- Border of the lowest shelf in a freezer, a loose grid under two baskets that lifts out by hand.
- x from the centre, y back from the cabinet front, heights from the chamber floor.
- Three beams of 8 mm wire stand on the floor at y 37, 209.5 and 382. Their tops, 21.5 mm up, meet the shelf at x 0 and from x ±284 to ±294.
- On top lie 39 deck wires, 2.5 mm thick, running front to back at 15 mm pitch, the outermost at x ±285.
- Under them a 7 mm cross rod, 589 mm long, lies on the middle beam at y 209.5. Its ends are welded to the insides of the border's two sides.
- Chamber walls: x ±310 at y 20, closing in by 1 degree a side, with 30 mm radii at the floor. Rear wall at y 400. The closed door reaches y 10 at this height.
- The shelf takes 600 N spread out; the front and rear edges carry about a quarter each, 150 N.
- -35 °C, wiped with 70% ethanol.
- 3,000 a year.

The deck wires need an edge to be welded to, at front and rear, right over the beams. One 7 mm wire bent into a closed rectangle gives both edges, and its sides tie them together.

Its centreline is 596 x 345 mm, so front and rear lie exactly on the outer beams. Outside it measures 603 mm across. That leaves about 2 mm a side near the back, where the walls close in and the floor's radius begins, so the grid can't wander and still lifts out. There is 14.5 mm behind it and 23.5 mm to the closed door.

The beams prop each edge at the middle and near the ends. Each half carries 75 N over 284 mm: 75 x 284 / 8 / 33.7 mm³ = 79 MPa, far below the 355 MPa yield of S355.

The corners have a 12 mm radius, with no sharp ends to catch a glove. The wire's ends meet in the middle of the rear edge, away from the hands, and the whole grid is coated after welding.

The part in build123d (millimetres):

```python
"""Grid frame.

Origin: the wire's centreline at the middle of the front edge,
37 mm behind the cabinet front and 25 mm above the chamber floor.
"""

from build123d import *

CUT = Mode.SUBTRACT
GRID_HALF = 298
GRID_DEPTH = 345
ROD_D = 7
BUTT = 0.05


def mirrored(half):
    return half + [(-u, v) for u, v in reversed(half)]


def bent(corners, d, r, wall=0):
    """Wire or tube, bent to radius r at each corner."""
    with BuildPart() as part:
        with BuildLine() as path:
            FilletPolyline(*corners, radius=r)
        with BuildSketch(Plane(Vector(corners[0]), z_dir=Vector(corners[1]) - Vector(corners[0]))):
            Circle(d / 2)
            if wall:
                Circle(d / 2 - wall, mode=CUT)
        sweep(path=path.wire())
    return part.part


def frame(half, depth):
    return mirrored([(BUTT, depth), (half, depth), (half, 0)]), ROD_D, 12


GRID_FRAME = frame(GRID_HALF, GRID_DEPTH)

result = bent(*GRID_FRAME)
```
